This is a small servo's middle body section, between a roof section above z 27 and a cover below z 3, and it must enter a 41 x 20.5 mm cut-out. From the middle of the bottom face, with all axes on x = 0: a 16 x 17.5 mm motor with M1.6 holes at x ±5.5 hangs from z 22.8 at y −9.75. Its 3.6 mm pinion ends at z 27.6, and a fixed 2 mm pin starts above it at z 28.7, inside a turning cup 7.2 mm wide, open to z 31.5. At y −0.75 a second pin's 4.5 x 2 mm bush enters from z 25.7, under a 15.6 mm wheel that meshes with the motor. At y 10.25 a sensor hangs from z 20.3; its 3 mm shaft rises through a 6 mm bore, 3 mm wide bearing at z 27.9, loaded with 270 N. Four 2 mm screws pass at (±7.5, ±17.75). The sensor has a 5 x 2 mm nose, keyed toward +y, and is held by two 2 mm thread-forming screws at x ±5.7. A 17 mm wide board lies from z 3.6 to 4.6, and the lead's rubber grommet, with a 6 x 3.4 mm neck, sits in the +y end wall from z 3 up. We need 100,000 yearly.

One part must place three gear axes and two hung units, so I mould it in 30% glass-filled nylon, cored from below. It measures 20 x 40.5 mm at the lower seam, with 1.2 mm walls and half a degree of draft.

A 1.4 mm deck has its top at z 25.7. The motor stands in a 16.4 mm pocket beneath it and is screwed from above. The pin over the motor needs a foot where the pinion turns, so a 6.6 mm tower bridges the pinion. A tunnel through the tower opens toward the wheel, and the tower holds the pin's lowest 2.6 mm while staying inside the cup.

The bearing sits on a hollow post, 5.98 mm outside, with a flared foot. Where the post meets its foot, the load gives 270 N x 1.5 mm over 19 mm³, about 21 MPa, and the sensor's shaft passes through the 3.3 mm bore. A lip with six pads centres the roof section.

The model, in CadQuery:

```python
"""Middle case."""

from math import radians, tan
import cadquery as cq

CASE_W, CASE_L, CORNER_R = 20, 40.5, 1.6  # at the lower seam; hooks, grommet first, into the standard 41 x 20.5 cut-out
DRAFT, SHUT_OFF = 0.5, 3
LOW_SEAM, HIGH_SEAM = 3, 27
WALL = 1.2
TOP_WALL = 1.1
LIP, LIP_PLAY = 0.9, 0.1  # locating lips at both seams
SCREW_X, SCREW_Y = 7.5, 17.75
PILOT_D = 1.7
MESH_1, MESH_2 = (0.3, 9, 51, 0.45, 0.06), (0.3, 11, 49, 0.45, 0.06)
MESH_4 = (0.4, 14, 41, 0.5, 0.04)
OUTPUT_Y = 10.25
CENTRE_Y = OUTPUT_Y - MESH_4[0] * (MESH_4[1] + MESH_4[2]) / 2
MOTOR_Y = CENTRE_Y - MESH_1[0] * (MESH_1[1] + MESH_1[2]) / 2  # the outer pin stands on the motor's axis
PIN_D = 2
PLASTIC_PRESS = 0.04
PIN_PRESS = 0.015
SLIP = 0.01
LEAD_IN = 0.3
INSIDE_R = 0.4
BUSH_D = 4.5
BUSH_ROOM = 2.1
CENTRE_PIN_Z, OUTER_PIN_Z = 23.9, 28.7  # where the pins stand
OUTPUT_Z = 27.9
LOWER_BEARING = (6, 12, 3)
DECK_Z, DECK_T, DECK_LIP_Z, DECK_LIP_GAP = 25.7, 1.4, 27.9, 9
PAD_L, PAD_YS = 2, (OUTPUT_Y, -14)  # pads on the lip that take up its play
POST_D, POST_HOLE, SEAT_BAR_W = 4.7, 2.7, 3.6
TOWER_D, TOWER_Z, TOWER_FRONT, TUNNEL_D, TUNNEL_Z, GEAR_ROOM = 6.6, 31.3, 2.2, 3.9, 27.9, 8.1
SPIGOT_FOOT_D, SPIGOT_BORE = 7.6, 3.3
POCKET_D, POCKET_WALL, POCKET_Z, POCKET_OPEN = 16.4, 1, 11, 3.5
LEDGE_X, LEDGES = 7.7, ((-14.5, 3), (3, 0.9))  # place and width of those over the board's edges
MOTOR_Z = 22.8
MOTOR_NOSE_D = 5
MOTOR_NOSE_H = 1.2
MOTOR_SCREW_X = 5.5
MOTOR_SCREW_D = 1.6
POT_Z = 20.3
POT_NOSE_D = 5
POT_NOSE_H = 2
POT_SCREW_X = 5.7
POT_KEY_W, POT_KEY_R, POT_KEY_H = 1.4, 3.6, 1.2
BOARD_T = 1
BOARD_Z = 3.6
NECK_W = 6
NECK_H = 3.4
GROMMET_R = 0.9
CORNERS = [(sx, sy) for sy in (1, -1) for sx in (1, -1)]
SCREW_PLACES = [(sx * SCREW_X, sy * SCREW_Y) for sx, sy in CORNERS]
SLOPE = tan(radians(DRAFT))
SEAM_INSET = (HIGH_SEAM - LOW_SEAM) * SLOPE  # how far the middle case has drawn in at the upper seam
TOP_INSET = SEAM_INSET + TOP_WALL  # inside of the top case at the seam


def level(z):
    return cq.Workplane("XY", origin=(0, 0, z))


def rounded_block(z, width, length, r, height, taper=0):
    """A block with rounded upright corners, standing at the height z."""
    outline = cq.Sketch().rect(width, length).vertices().fillet(r)
    return level(z).placeSketch(outline).extrude(height, taper=taper)


def case_block(z, inset, height, taper=0):
    """The case's rounded rectangle at a height, drawn in from its size at the lower seam, and extruded."""
    return rounded_block(z, CASE_W - 2 * inset, CASE_L - 2 * inset, max(CORNER_R - inset, 0.5), height, taper)


def round_boss(x, y, z0, z1, d, draft=DRAFT):
    """A drafted boss or hole: d across at z0, narrowing toward z1."""
    height = abs(z1 - z0)
    far = d / 2 - height * tan(radians(draft))
    up = 1 if z1 > z0 else -1
    return cq.Workplane(obj=cq.Solid.makeCone(d / 2, far, height, cq.Vector(x, y, z0), cq.Vector(0, 0, up)))


def turned(points, y=0):
    """A half section, given as (diameter, z), revolved about an upright axis."""
    return (
        cq.Workplane("XZ", origin=(0, y, 0))
        .polyline([(d / 2, z) for d, z in points])
        .close()
        .revolve(360, (0, 0, 0), (0, 1, 0))
    )


def seat(y, z0, z1, d, lead_in=LEAD_IN):
    """A straight blind seat with a lead-in at its mouth z0."""
    return turned([(0, z0), (d + lead_in * 1.2, z0), (d, z0 + (lead_in if z1 > z0 else -lead_in)), (d, z1), (0, z1)], y)


def tip_d(module, teeth, shift):
    return module * (teeth + 2 + 2 * shift)


def wheel_of(mesh):
    return mesh[0], mesh[2], -mesh[3]


def tower(foot):
    """The flat-fronted tower of the outer pin, from the height foot up."""
    grow = (DECK_Z - foot) * tan(radians(SHUT_OFF))
    return (
        level(foot)
        .center(0, MOTOR_Y + TOWER_FRONT + grow - TOWER_D)
        .rect(2 * TOWER_D, 2 * TOWER_D)
        .extrude(TOWER_Z - foot, taper=SHUT_OFF)
        .intersect(round_boss(0, MOTOR_Y, foot, TOWER_Z, TOWER_D + 2 * grow, SHUT_OFF))
    )


def pinion_tunnel():
    """The room round the motor pinion, open toward gear 1 and down through the deck."""
    return (
        tower(MOTOR_Z)
        .intersect(round_boss(0, CENTRE_Y, MOTOR_Z, TUNNEL_Z, 2 * GEAR_ROOM + 0.1))
        .union(round_boss(0, MOTOR_Y, MOTOR_Z, TUNNEL_Z, TUNNEL_D + 0.1))
    )


def grommet_notch():
    """The notch in the cable end, open to the lower seam."""
    half, top = NECK_W / 2, NECK_W / 2 - NECK_H * tan(radians(SHUT_OFF))
    return (
        cq.Workplane("XZ", origin=(0, CASE_L / 2 - WALL - 0.5, 0))
        .polyline([(-half, LOW_SEAM), (half, LOW_SEAM), (top, LOW_SEAM + NECK_H), (-top, LOW_SEAM + NECK_H)])
        .close()
        .extrude(-WALL - 2)
        .edges("|Y")
        .edges(">Z")
        .fillet(GROMMET_R)
    )


def middle_ribs():
    """What stands in the middle case's room: motor pocket, corner posts, ledges for the board, seats under the deck."""
    under, ledge_z = DECK_Z - DECK_T, BOARD_Z + BOARD_T + 0.2
    front = MOTOR_Y + POCKET_OPEN + 1
    ribs = (
        round_boss(0, MOTOR_Y, under, POCKET_Z, POCKET_D + 2 * POCKET_WALL)
        .cut(level(POCKET_Z).center(0, front - POCKET_D).rect(CASE_W, 2 * POCKET_D).extrude(under - POCKET_Z))
        .union(level(POCKET_Z).center(0, front).rect(CASE_W, 2).extrude(under - POCKET_Z, taper=-DRAFT))
        .cut(round_boss(0, MOTOR_Y, POCKET_Z, under, POCKET_D))
    )
    size = 6
    post = rounded_block(LOW_SEAM, size, size, POST_D / 2, under - LOW_SEAM, -DRAFT)
    for sx, sy in CORNERS:
        ribs = ribs.union(post.translate((sx * (SCREW_X + (size - POST_D) / 2), sy * (SCREW_Y + (size - POST_D) / 2), 0)))
    grow = (under - ledge_z) * SLOPE
    for y, width in LEDGES:
        for x in (LEDGE_X + 1, -LEDGE_X - 1):
            ribs = ribs.union(
                level(ledge_z)
                .center(x, y)
                .rect(2, width)
                .workplane(offset=under - ledge_z)
                .rect(2 + 2 * grow, width + 2 * grow)
                .loft(ruled=True)
            )
    for x, y, z in ((MOTOR_SCREW_X, MOTOR_Y, MOTOR_Z), (POT_SCREW_X, OUTPUT_Y, POT_Z)):
        ribs = ribs.union(
            level(z).center(0, y).slot2D(2 * x + SEAT_BAR_W, SEAT_BAR_W).extrude(under - z, taper=-1)
        )
    return (
        ribs.union(round_boss(0, MOTOR_Y, under, MOTOR_Z, MOTOR_NOSE_D + 3.6, 1))
        .union(round_boss(0, CENTRE_Y, under, MOTOR_Z, BUSH_D + 2.6, 1))
        .union(round_boss(0, OUTPUT_Y, under, POT_Z, POT_NOSE_D + 2.6, 1))
        .intersect(case_block(LOW_SEAM, WALL / 2, under - LOW_SEAM, DRAFT))
    )


def bearing_spigot():
    """The hollow boss that carries the lower bearing, on a flared foot; cut back where gear 1 passes."""
    d, top = LOWER_BEARING[0] - 2 * SLIP, OUTPUT_Z + LOWER_BEARING[2]
    return turned(
        [
            (0, DECK_Z),
            (SPIGOT_FOOT_D + 2 * INSIDE_R, DECK_Z),
            (SPIGOT_FOOT_D, OUTPUT_Z),
            (d, OUTPUT_Z),
            (d, top - LEAD_IN),
            (d - LEAD_IN, top),
            (0, top),
        ],
        OUTPUT_Y,
    ).cut(round_boss(0, CENTRE_Y, top, DECK_Z, 2 * GEAR_ROOM + 0.1))


def lip_pads():
    """Six pads on the lip that touch the top case's walls and so set its seats over the deck's."""
    height = DECK_LIP_Z - HIGH_SEAM
    places = level(HIGH_SEAM).rect(PAD_L, CASE_L).extrude(height)
    for y in PAD_YS:
        places = places.union(level(HIGH_SEAM).center(0, y).rect(CASE_W, PAD_L).extrude(height))
    return case_block(HIGH_SEAM, TOP_INSET, height, 1).faces(">Z").edges().chamfer(LEAD_IN).intersect(places)


def make_middle_case():
    under, lip_inset = DECK_Z - DECK_T, TOP_INSET + LIP_PLAY
    case = case_block(LOW_SEAM, 0, HIGH_SEAM - LOW_SEAM, DRAFT)
    # Lip that locates the top case, round the sunk gear deck and broken at the posts and where gear 1 passes
    lip = case_block(HIGH_SEAM, lip_inset, DECK_LIP_Z - HIGH_SEAM, 1).faces(">Z").edges().chamfer(LEAD_IN)
    case = (
        case.union(lip)
        .union(lip_pads())
        .cut(
            level(HIGH_SEAM)
            .rarray(2 * SCREW_X, 2 * SCREW_Y, 2, 2)
            .rect(POST_D - 0.4, POST_D - 0.4)
            .extrude(DECK_T)
        )
    )
    deck_room = case_block(DECK_Z, lip_inset + LIP, DECK_LIP_Z - DECK_Z)
    corner = rounded_block(DECK_Z, POST_D + 1.6, POST_D + 1.6, POST_D / 4, DECK_LIP_Z - DECK_Z)
    for sx, sy in CORNERS:
        deck_room = deck_room.cut(corner.translate((sx * (SCREW_X + 1), sy * (SCREW_Y + 1), 0)))
    deck_room = deck_room.union(
        level(DECK_Z)
        .center(0, CENTRE_Y)
        .rect(CASE_W - 2 * lip_inset + 0.1, DECK_LIP_GAP)
        .extrude(DECK_LIP_Z - DECK_Z)
    )
    case = case.cut(deck_room).cut(
        round_boss(0, MOTOR_Y, DECK_LIP_Z, DECK_LIP_Z - LEAD_IN, tip_d(*wheel_of(MESH_2)) + 2 * INSIDE_R)
    )
    # Room for motor and board
    ceiling = cq.selectors.BoxSelector((-CASE_W, -CASE_L, under - 0.01), (CASE_W, CASE_L, under + 0.01))
    case = (
        case.cut(case_block(LOW_SEAM, WALL, under - LOW_SEAM, DRAFT))
        .edges(ceiling)
        .fillet(INSIDE_R)
        .union(middle_ribs())
    )
    # On the deck: the tower that bridges the motor pinion, and the lower bearing's spigot
    case = case.union(tower(DECK_Z)).union(bearing_spigot())
    # Seats and holes
    pot_key = (
        level(POT_Z)
        .center(0, OUTPUT_Y + (POT_KEY_R + 1) / 2)
        .rect(POT_KEY_W + 0.3, POT_KEY_R + 1)
        .extrude(POT_KEY_H + 0.2)
    )
    case = (
        case.cut(pinion_tunnel())
        .cut(grommet_notch())
        .cut(seat(MOTOR_Y, MOTOR_Z, MOTOR_Z + MOTOR_NOSE_H + 0.2, MOTOR_NOSE_D + 0.04))
        .cut(seat(OUTPUT_Y, POT_Z, POT_Z + POT_NOSE_H + 0.2, POT_NOSE_D + 0.1))
        .cut(pot_key)
        .cut(round_boss(0, OUTPUT_Y, POT_Z, TOWER_Z, SPIGOT_BORE + 0.05))
        .cut(seat(CENTRE_Y, DECK_Z, DECK_Z - BUSH_ROOM, BUSH_D - PLASTIC_PRESS))
        .union(round_boss(0, CENTRE_Y, DECK_Z - BUSH_ROOM, CENTRE_PIN_Z, PIN_D - 0.4, 10))
        .cut(seat(MOTOR_Y, TOWER_Z, OUTER_PIN_Z, PIN_D - PIN_PRESS))
    )
    for s in (1, -1):
        case = case.cut(round_boss(s * MOTOR_SCREW_X, MOTOR_Y, MOTOR_Z, DECK_Z, MOTOR_SCREW_D + 0.35, 1))
        case = case.cut(round_boss(s * POT_SCREW_X, OUTPUT_Y, POT_Z, under + 0.5, PILOT_D + 0.03))
    for x, y in SCREW_PLACES:
        case = case.cut(round_boss(x, y, LOW_SEAM, HIGH_SEAM, POST_HOLE))
    return case


result = make_middle_case()
```
